Event rules demand a bright restraint that keeps a robot's ring weapon from turning while it is carried and switched on; it is pulled off by hand before the fight. The robot's cover is 5 mm thick and has a 5 mm through hole at radius 69 from the ring's centre, with free space beneath. The cover's edge is at radius 75. The ring's top is level with the cover's, and its 154 internal teeth, module 1 and 20°, run from radius 76 at the tips to 78.45 at the roots. If the motor starts by mistake, it pushes with 0.36 N m/77 mm = 4.7 N at the teeth. Two restraints are needed a year.

The ring's own teeth are the surest thing to hold. A 15 × 12 × 3 mm plate lies across the gap and drops three teeth, 6 mm long, into the ring's tooth spaces. They start at radius 75.6, clear of the cover's edge.

A 4.8 mm split peg snaps through the cover. Its barb is 5.4 mm across, so each half bends about 0.23 mm to pass the hole. The strain is roughly 1.5 × 1.4 × 0.23/6.2² = 1.3%, which PA12 bears many times. The slit widens from 2 to 2.8 mm toward the end, to spread the bending, and two flats narrow the nose, because the halves give only toward the slit.

Red sintered nylon is built on its side, so the halves bend along the layers. An upright grip, 8 mm high, has a 4 mm hole for a streamer.

With one peg, the comb can swivel slightly before its teeth bind, so holding at 4.7 N must be tested.

CAD program (CadQuery, mm):

```python
"""Weapon lock. The peg's axis is z and the plate lies on z = 0; +x points to the ring."""

import math
import cadquery as cq

PLATE = 5  # thickness of the cover
MODULE = 1
PRESSURE_ANGLE = 20
RING_TEETH = 154
CHASSIS_R = 75
LOCK_R = 69
LOCK_HOLE_D = 5
LOCK_L, LOCK_W, LOCK_T, LOCK_GRIP_T, LOCK_GRIP_H = 15, 12, 3, 2.4, 8
LOCK_TEETH, LOCK_TOOTH_L, LOCK_TIP, LOCK_PLAY = 3, 6, 0.6, 0.2
LOCK_BARB, LOCK_NOSE, LOCK_SLIT = 0.2, 2, 2
LOCK_SLIT_END = 2.8  # the peg's halves taper, so that they bend along their length
LOCK_NOSE_W = 2.4  # between two flats, since the halves give only toward the slit

pitch_r, peg_r = MODULE * RING_TEETH / 2, (LOCK_HOLE_D - LOCK_PLAY) / 2
barb_r, neck = LOCK_HOLE_D / 2 + LOCK_BARB, PLATE + LOCK_PLAY

lock = (
    cq.Workplane(origin=(LOCK_L / 2 - LOCK_HOLE_D, 0, 0))
    .box(LOCK_L, LOCK_W, LOCK_T, centered=(True, True, False))
    .edges("|Z").fillet(1)
)
grip = cq.Workplane().box(LOCK_GRIP_T, LOCK_W, LOCK_T + LOCK_GRIP_H, centered=(True, True, False))
hole = (
    cq.Workplane("YZ", origin=(0, 0, LOCK_T + LOCK_GRIP_H / 2))
    .circle(LOCK_GRIP_H / 4)  # for a red streamer
    .extrude(LOCK_GRIP_T, both=True)
)

peg = (
    cq.Workplane("XZ")
    .polyline([(0, 0), (0, -neck - LOCK_NOSE), (peg_r - LOCK_BARB, -neck - LOCK_NOSE), (barb_r, -neck - LOCK_NOSE / 2),
               (peg_r, -neck), (peg_r, 0)])
    .close()
    .revolve(360, (0, 0), (0, 1))
)
slit = [(LOCK_SLIT_END / 2, -neck - LOCK_NOSE), (LOCK_SLIT / 2, 0)]
slot = (
    cq.Workplane("XZ")
    .polyline(slit + [(-x, z) for x, z in slit[::-1]])
    .close()
    .extrude(LOCK_W / 2, both=True)
)
flats = (
    cq.Workplane(origin=(0, 0, -neck))
    .pushPoints([(0, way * (LOCK_NOSE_W + LOCK_W) / 2) for way in (-1, 1)])
    .rect(LOCK_W, LOCK_W)
    .extrude(-LOCK_NOSE)
)
lock = lock.union(grip).cut(hole).union(peg.cut(slot).cut(flats))

flank = [(pitch_r + out, (math.pi * MODULE - LOCK_PLAY) / 4 - out * math.tan(math.radians(PRESSURE_ANGLE)))
         for out in (CHASSIS_R + LOCK_TIP - pitch_r, LOCK_TIP)]
tooth = (
    cq.Workplane(origin=(-LOCK_R, 0, 0))
    .polyline([(r, -h) for r, h in flank] + flank[::-1])
    .close()
    .extrude(-LOCK_TOOTH_L)
)
for k in range(LOCK_TEETH):
    angle = (k - LOCK_TEETH // 2) * 360 / RING_TEETH
    lock = lock.union(tooth.rotate((-LOCK_R, 0, 0), (-LOCK_R, 0, 1), angle))

result = lock
```
